The power connector of a servo motor stands upright on this part, which houses the soldered joints beneath it. Datum: on the motor's seat, under the connector's axis; x along the motor toward the rear, y across, z up, in mm.

- Motor: flat seat from x −7.5 to 23, with M5 threads at x −0.5 and 19, y ±35.5. Its lead window runs from x 0 to 19 and is 34 wide. Forward of x −7.5 the frame stands 0.3 above the seat.
- Gasket: 27.3 × 41.8 × 1, centred at x 8.75.
- Connector: flange 41 square, on a 1 mm gasket squeezed to 0.8, four M3 screws on a 31.75 square. Its body is 30 across and reaches 7 below the flange; its solder cups reach 14.
- Four 3 mm leads, each with 30 of slack to be stowed.

The connector's flange may stand at most 40 above the seat. Coolant splash, IP67. 10,000 a year.

It is a sealed, hollow block with feet, so it is die-cast in A380 by two cores that meet inside, then faced and drilled from both sides.

The block is 43 mm square, just more than the connector's flange. The well inside is 35 mm square, with a boss in each corner for the M3 threads. At 32 mm high, with the top of its floor 4 mm above the seat, it leaves about 15 mm under the solder cups for the leads and their slack. The floor itself is 3.2 mm thick where the underside is recessed.

The motor's seat is shorter than the block. So the front overhangs, and the block's rear half spreads into two feet, 82 mm over both and 6.5 mm thick, which take the M5 screws. Under the overhang the underside is cut back by 0.8 mm and clears the frame by 0.5 mm.

The gasket lies in a recess 0.8 mm deep: the feet seat on metal and the rubber is squeezed by 20%. Pockets under the feet and front corners keep the walls even.

The part in CadQuery (millimetres):

```python
"""Connector box."""

import math
import cadquery as cq

STOCK = 0.5  # on cast faces that are machined
DRAFT = 1  # outside of castings
CORE_DRAFT, DEEP_DRAFT, SHORT_DRAFT = 2.5, 1.8, 4
CAST_R, ROOT_R = 1.5, 0.8
LEAD = 0.5  # margin for picking the edges to round
PITCH = {2.5: 0.45, 3: 0.5, 4: 0.7, 5: 0.8, 8: 1.25}
TAP_DRILL = {2.5: 2.05, 3: 2.5, 4: 3.3, 5: 4.2, 8: 6.8}
CLEARANCE = {2.5: 2.9, 3: 3.4, 4: 4.5, 5: 5.5, 8: 9}
FLANGE_T = 16.5
FRAME_L = 56
REAR_Z = FLANGE_T + FRAME_L
WINDOW_W = 34
WINDOW_TO = 26.5
WINDOW_R = 5
BOX_Z, BOX_W, BOX_H, BOX_R = 80, 43, 32, 2
FOOT_W, FOOT_FROM, FOOT_TO, FOOT_T, FOOT_BLEND = 82, -5.5, 24, 6.5, 9
LIP_T, OVERHANG_FROM = 2, -7  # forward of there the box clears the frame
GASKET_AT = 8.75
GASKET_SIZE = (27.5, 42)
GASKET_R = 3.5
RECESS = 0.8
BOX_SCREWS = [(x, y) for x in (-0.5, 19) for y in (-35.5, 35.5)]
WELL_W, WELL_BOSS_D, BOX_FLOOR, BOX_WINDOW_FROM, BOX_WINDOW_H = 35, 11.5, 4, -1.5, 20
FOOT_POCKET, FOOT_POCKET_AT = (22, 5, 3.5), 25.5
POWER_HOLES = 31.75


def square(pitch):
    return [(x * pitch / 2, y * pitch / 2) for x in (-1, 1) for y in (-1, 1)]


def slope(height, angle):
    """What a diameter loses over that height of draft."""
    return 2 * height * math.tan(math.radians(angle))


def facing(z, way=1):
    """A workplane on an end face that looks along +Z or -Z."""
    return cq.Workplane(cq.Plane((0, 0, z), (1, 0, 0), (0, 0, way)))


def rounded(width, height, radius, points=((0, 0),)):
    """Rectangles with rounded corners, centred on the points."""
    return cq.Sketch().push(points).rect(width, height).reset().vertices().fillet(radius).reset()


def core(sketch, z, depth, angle=CORE_DRAFT, radius=CAST_R):
    """The cores of pockets: a drafted prism with a rounded end on each face of the sketch."""
    way, end = (1, ">Z") if depth > 0 else (-1, "<Z")
    pins = facing(z, way).placeSketch(sketch).extrude(abs(depth), taper=angle)
    return pins.faces(end).edges().fillet(radius)


def leads(z, points, diameter, depth):
    """Core pins that start holes in a casting."""
    return core(cq.Sketch().push(points).circle(diameter / 2).reset(), z, depth, 3, ROOT_R)


def drill_depth(size, thread):
    return thread + 2 * PITCH[size]


def tapped(size, thread):
    """A blind tapped hole down from z = 0, with the point of a carbide drill."""
    drill, depth = TAP_DRILL[size] / 2, drill_depth(size, thread)
    return (
        cq.Workplane("XZ")
        .polyline([
            (0, 0),
            (size / 2, 0),
            (size / 2, -thread),
            (drill, -thread),
            (drill, -depth),
            (0, -depth - drill * math.tan(math.radians(20))),
        ])
        .close()
        .revolve(360, (0, 0, 0), (0, 1, 0))
    )


BOX_WINDOW_TO = REAR_Z + WINDOW_TO - BOX_Z
POWER_THREAD = 8


def box_underside_cores():
    """The lead window, and pockets under the overhanging corners and the feet"""
    window = rounded(
        BOX_WINDOW_TO - BOX_WINDOW_FROM, WINDOW_W, WINDOW_R, [((BOX_WINDOW_FROM + BOX_WINDOW_TO) / 2, 0)]
    )
    feet = rounded(
        *FOOT_POCKET[:2], 2, [((FOOT_FROM + FOOT_TO) / 2, y) for y in (-FOOT_POCKET_AT, FOOT_POCKET_AT)]
    )
    corners = [(x, y) for x, y in square(WELL_W - 2) if x < 0]
    return [
        core(window, -STOCK, BOX_WINDOW_H),
        core(feet, -STOCK, FOOT_POCKET[2], SHORT_DRAFT, 1),
        leads(-STOCK, corners, 4.5, 16),
    ]


def box_casting():
    # the block's rear half sweeps out into two feet
    top, side = BOX_H + STOCK, BOX_W / 2
    lean = slope(top + STOCK, DRAFT) / 2
    half = [
        (FOOT_W, -STOCK),
        (FOOT_W, FOOT_T),
        (side - slope(FOOT_T + STOCK, DRAFT) / 2, FOOT_T),
        (side - lean, top),
    ]
    casting = (
        cq.Workplane("YZ", origin=(FOOT_FROM, 0, 0))
        .polyline(half + [(-y, z) for y, z in reversed(half)])
        .close()
        .extrude(BOX_W)
        .edges("|X")
        .filter(lambda e: abs(e.Center().z - FOOT_T) < LEAD and abs(e.Center().y) < side)
        .fillet(FOOT_BLEND)
    )
    back = (
        cq.Workplane("XZ")
        .polyline([(side, -STOCK), (2 * BOX_W, -STOCK), (2 * BOX_W, top), (side - lean, top)])
        .close()
        .extrude(2 * FOOT_W, both=True)
    )
    casting = (
        casting.cut(back)
        .faces(">X")
        .edges()
        .filter(lambda e: FOOT_T - LEAD < e.Center().z < BOX_H)
        .fillet(BOX_R)
    )
    lip = facing(-STOCK).pushPoints([(FOOT_TO / 2, 0)]).rect(FOOT_TO, 2 * FOOT_W).extrude(LIP_T + STOCK)
    foot_y = (BOX_W + FOOT_W / 2 - 1) / 2
    feet = (
        facing(-STOCK)
        .pushPoints([(FOOT_TO / 2, -foot_y), (FOOT_TO / 2, foot_y)])
        .rect(FOOT_TO, FOOT_W / 2)
        .extrude(FOOT_T + STOCK, taper=DRAFT)
    )
    outline = (
        facing(-STOCK)
        .placeSketch(rounded(FOOT_TO - FOOT_FROM, FOOT_W, BOX_R, [((FOOT_FROM + FOOT_TO) / 2, 0)]))
        .extrude(top + STOCK, taper=DRAFT)
    )
    block = facing(-STOCK).placeSketch(rounded(BOX_W, BOX_W, BOX_R)).extrude(top + STOCK, taper=DRAFT)
    casting = casting.union(lip).union(feet).intersect(outline).union(block)

    well = (
        cq.Sketch()
        .rect(WELL_W, WELL_W)
        .push(square(WELL_W))
        .circle(WELL_BOSS_D / 2, mode="s")
        .reset()
        .vertices()
        .fillet(CAST_R + 0.6)
        .reset()
    )
    casting = casting.cut(core(well, top, BOX_FLOOR - BOX_H - STOCK, DEEP_DRAFT, 1))
    for pocket in box_underside_cores():
        casting = casting.cut(pocket)
    return casting


machined = cq.Workplane("XY").box(4 * BOX_W, 2 * FOOT_W, BOX_H, centered=(True, True, False))
gasket = facing(0).placeSketch(rounded(*GASKET_SIZE, GASKET_R, [(GASKET_AT, 0)])).extrude(RECESS)
overhang = facing(0).pushPoints([(OVERHANG_FROM - BOX_W / 2, 0)]).rect(BOX_W, FOOT_W).extrude(RECESS)
screws = facing(-1).pushPoints(BOX_SCREWS).circle(CLEARANCE[5] / 2).extrude(BOX_H + 2)
power_hole = tapped(3, POWER_THREAD)

box = box_casting().intersect(machined).cut(gasket).cut(overhang).cut(screws)
for x, y in square(POWER_HOLES):
    box = box.cut(power_hole.translate((x, y, BOX_H)))

result = box
```
